- Carries the inner ring of a second bearing on the output of a robot's roll reducer.
- Datum: the reducer's output face on its axis; distances forward.
- Output: 76 mm across, standing 4 mm proud of a fixed housing; twelve M4 threads on a 57 mm circle.
- Bearing: 70 mm bore, 13 mm wide, to lie from +2 to +15. Its outer ring, 100 mm across, stands still against a fixed ring of 90 mm bore.
- A steel ring goes on in front. It presses on the bearing's face at +15 and centres itself in this part's bore; the same twelve screws pass through both.
- A 27 mm cable tube runs through the middle and turns with it. Round the tube, the reducer's hollow input shaft, 35 mm across, ends at +1 and turns 50 times as fast as the output; nothing may touch it.
- Load: 230 N m of tilting moment through the bearing, 127 N m peak torque.
- Greased, indoors. Make 800 a year.

Two bearings must run on one axis here, so every fit is turned in steel. A 3 mm deep recess slips over the 76 mm output and centres the hub. Its skirt ends 1 mm short of the fixed housing.

A collar 80 mm across and 2 mm high sets the bearing's position. The seat above it is 69.98 mm, so the ring slides on. The hub ends at 14.5 mm, 0.5 mm below the bearing's front. The front ring therefore presses on the bearing and not on the hub, and the twelve screws clamp the inner ring against the collar.

The bore is 44 mm. With the 70 mm seat this puts the screw circle in the middle of the wall, with 4.25 mm of steel on each side of the 4.5 mm holes. The cable tube passes with ample room, and the end of the input shaft runs 4.5 mm clear of the bore.

The part in CadQuery (millimetres):

```python
"""Roll hub."""

import cadquery as cq

SLIP = 0.02
CLEAR = {3: 3.4, 4: 4.5, 5: 5.5, 6: 6.6, 8: 9, 10: 11, 14: 15.5}
OUTPUT, OUTPUT_Z, OUTPUT_PCD, OUTPUT_COUNT, OUTPUT_SCREW = 76, 21, 57, 12, 4
ROLL_BEARING = (70, 100, 13)
ROLL_BEARING_X = 138
ROLL_SEAT_X = 115

HUB_X = ROLL_SEAT_X + OUTPUT_Z
CLAMP_GAP = 0.5  # the hub ends short of the bearing's front, so that the screws squeeze the inner ring
HUB_COLLAR, HUB_L, HUB_R, HUB_BORE = ROLL_BEARING_X - HUB_X, ROLL_BEARING_X + ROLL_BEARING[2] - CLAMP_GAP - HUB_X, 40, 44
ROLL_HUB = [
    (HUB_R, -3),
    (HUB_R, HUB_COLLAR),
    ((ROLL_BEARING[0] - SLIP) / 2, HUB_COLLAR),
    ((ROLL_BEARING[0] - SLIP) / 2, HUB_L - 0.5),
    (ROLL_BEARING[0] / 2 - 0.5, HUB_L),
    (HUB_BORE / 2 + 0.5, HUB_L),
    (HUB_BORE / 2, HUB_L - 0.5),
    (HUB_BORE / 2, 0),
    (OUTPUT / 2, 0),
    (OUTPUT / 2, -2.5),
    (OUTPUT / 2 + 0.5, -3),
]

result = (
    cq.Workplane("XZ")
    .polyline(ROLL_HUB)
    .close()
    .revolve(360, (0, 0), (0, 1))
    # output screws
    .faces(">Z")
    .workplane(origin=(0, 0, HUB_L))
    .polarArray(OUTPUT_PCD / 2, 0, 360, OUTPUT_COUNT)
    .hole(CLEAR[OUTPUT_SCREW])
)
```
